Background: an air ejector's housing is open underneath. This part closes its two silencer chambers and holds two rubber valve sheets against it.

Datum: the housing's exhaust end, y inward, x from the centre.
- Housing underside: 100 × 182 mm. Silencer chambers at x ±27.5, 36 mm wide, y 23 to 83.
- M3 threads at x ±27.5, y 16.5, 89.5, 112.5, 134.5 and 155.5.
- Sheets: 33 mm wide, y 112.5 to 175.5, 1 ±0.1 mm thick, to be squeezed by about a quarter. They have 5.4 mm holes round the last three screws.
- Flaps in them, 23 mm wide, at y 118.5 to 128.5, 140.5 to 149.5 and 161.5 to 169.5, need air from below, and support when shut.
- Outside: down to -75 kPa; silencers near atmospheric.
- The unit slides in, far end first, over ribs 6 mm below the housing. They lie at x -10.5 to 10.5 and from ±34 outward; between them the floor is 11 mm below the housing.
- Quantity: 300 a year.

Two kinds of seal share one flat face here, so their heights must come from one set-up. I mill the plate from 6061-T6 flat bar, 100 × 170 mm and 4.5 mm thick, which passes the ribs with 1.5 mm to spare. The screws' 3 mm heads reach 7.5 mm below the housing, so they hang between the ribs, 3.5 mm off the floor.

From y 94.5 rearward the face is lowered by 0.75 mm for the sheets. Six round pads of 5 mm stay at full height round the screws and seat on the housing. They set the squeeze, whatever the screw torque.

Under each flap are three slots, 4 mm wide at 7 mm pitch. The 3 mm bars between them carry the rubber when it is shut, and the slots end 1.5 mm inside the flap's root and tip.

Round each silencer chamber runs a groove, 2 mm wide and 1.2 mm deep, for a 1.5 mm O-ring. Over its 42 × 66 mm outline, 75 kPa pushes with about 200 N, little for M3 screws. The far lower edge has a 1 mm bevel to ride over the ribs.

CAD program (FreeCAD, mm):

```python
"""Valve plate. z = 0 seats on the housing. It shuts the silencer chambers, and the bars between its slots carry the flaps against the vacuum."""

import FreeCAD as App
import Part
from FreeCAD import Vector

CLEAR_M3 = 3.4
SQUEEZED = 1.2
GROOVE_W, GROOVE_LAND = 2, 1  # the O-rings' grooves, and the wall between a groove and the opening that it seals
POCKET_X = 27.5
EJECTOR_W = 100
SILENCER_Y = 23
SILENCER_W = 36
SILENCER_L = 60
SILENCER_R = 6.5
SILENCERS = [(side * POCKET_X, SILENCER_Y + SILENCER_L / 2) for side in (-1, 1)]
CHAMBERS = [(117, 130), (139, 151), (160, 171)]  # third, second and first stage
WEB = CHAMBERS[1][0] - CHAMBERS[0][1]
GROOVE_OUT = GROOVE_LAND + GROOVE_W
SILENCER_GROOVE = (SILENCER_W + 2 * GROOVE_OUT, SILENCER_L + 2 * GROOVE_OUT, SILENCER_R + GROOVE_OUT)
PLATE_Y, PLATE_L, PLATE_T, PLATE_LEAD = 11, 170, 4.5, 1
SHEET_FITTED = 0.75
PAD_D = 5
PADS_Y = [near - WEB / 2 for near, _ in CHAMBERS]
FLAP_BAY_Y = PADS_Y[0] - 18  # from here rearward the plate is lowered for the sheets
PADS = [(x, y) for x in (-POCKET_X, POCKET_X) for y in PADS_Y]
PLATE_SCREWS = [(x, y + end * (SILENCER_L / 2 + 6.5)) for x, y in SILENCERS for end in (-1, 1)] + PADS
FLAP_SLIT = 1.5
FLAPS = [(near + FLAP_SLIT, far - FLAP_SLIT) for near, far in CHAMBERS]  # root and tip
GRID_W, GRID_PITCH, GRID_LAP = 4, 7, 1.5  # the slots under each flap
GRID_X = [x + k * GRID_PITCH for x in (-POCKET_X, POCKET_X) for k in (-1, 0, 1)]
GRID = [((root + tip) / 2, tip - root - 2 * GRID_LAP) for root, tip in FLAPS]  # middle and length


def cylinders(places, d, depth):
    """A cylinder under each place."""
    return [Part.makeCylinder(d / 2, depth, Vector(x, y, -depth)) for x, y in places]


def slot(x, y, length, width, depth):
    """A slot along y, from z = 0 down."""
    r = width / 2
    s = length / 2 - r
    a, b = Vector(x + r, y - s, 0), Vector(x + r, y + s, 0)
    c, d = Vector(x - r, y + s, 0), Vector(x - r, y - s, 0)
    wire = Part.Wire([
        Part.LineSegment(a, b).toShape(),
        Part.Arc(b, Vector(x, y + s + r, 0), c).toShape(),
        Part.LineSegment(c, d).toShape(),
        Part.Arc(d, Vector(x, y - s - r, 0), a).toShape(),
    ])
    return Part.Face(wire).extrude(Vector(0, 0, -depth))


def oblong(x, y, size, inset=0):
    """A rounded rectangle, from its width, length and corner, SQUEEZED to each side of z = 0."""
    w, h, r = size[0] - 2 * inset, size[1] - 2 * inset, size[2] - inset
    block = Part.makeBox(w, h, 2 * SQUEEZED, Vector(x - w / 2, y - h / 2, -SQUEEZED))
    corners = [e for e in block.Edges if abs(e.CenterOfMass.z) < 1e-6
               and abs(e.Vertexes[0].Z - e.Vertexes[-1].Z) > SQUEEZED]
    return block.makeFillet(r, corners)


def face_grooves(spots, size):
    """An O-ring groove round each spot of the seating face."""
    return [oblong(x, y, size).cut(oblong(x, y, size, GROOVE_W)) for x, y in spots]


plate = Part.makeBox(EJECTOR_W, PLATE_L, PLATE_T, Vector(-EJECTOR_W / 2, PLATE_Y, -PLATE_T))
lead = [e for e in plate.Edges
        if abs(e.CenterOfMass.y - PLATE_Y - PLATE_L) < 1e-6 and abs(e.CenterOfMass.z + PLATE_T) < 1e-6]
plate = plate.makeChamfer(PLATE_LEAD, lead)

bay = Part.makeBox(EJECTOR_W, PLATE_L, SHEET_FITTED, Vector(-EJECTOR_W / 2, FLAP_BAY_Y, -SHEET_FITTED))
for pad in cylinders(PADS, PAD_D, SHEET_FITTED):
    bay = bay.cut(pad)
plate = plate.cut(bay)

cutters = [slot(x, y, length, GRID_W, PLATE_T) for y, length in GRID for x in GRID_X]
cutters += face_grooves(SILENCERS, SILENCER_GROOVE)
cutters += cylinders(PLATE_SCREWS, CLEAR_M3, PLATE_T)
for cutter in cutters:
    plate = plate.cut(cutter)

result = plate.removeSplitter()
Part.show(result)
```
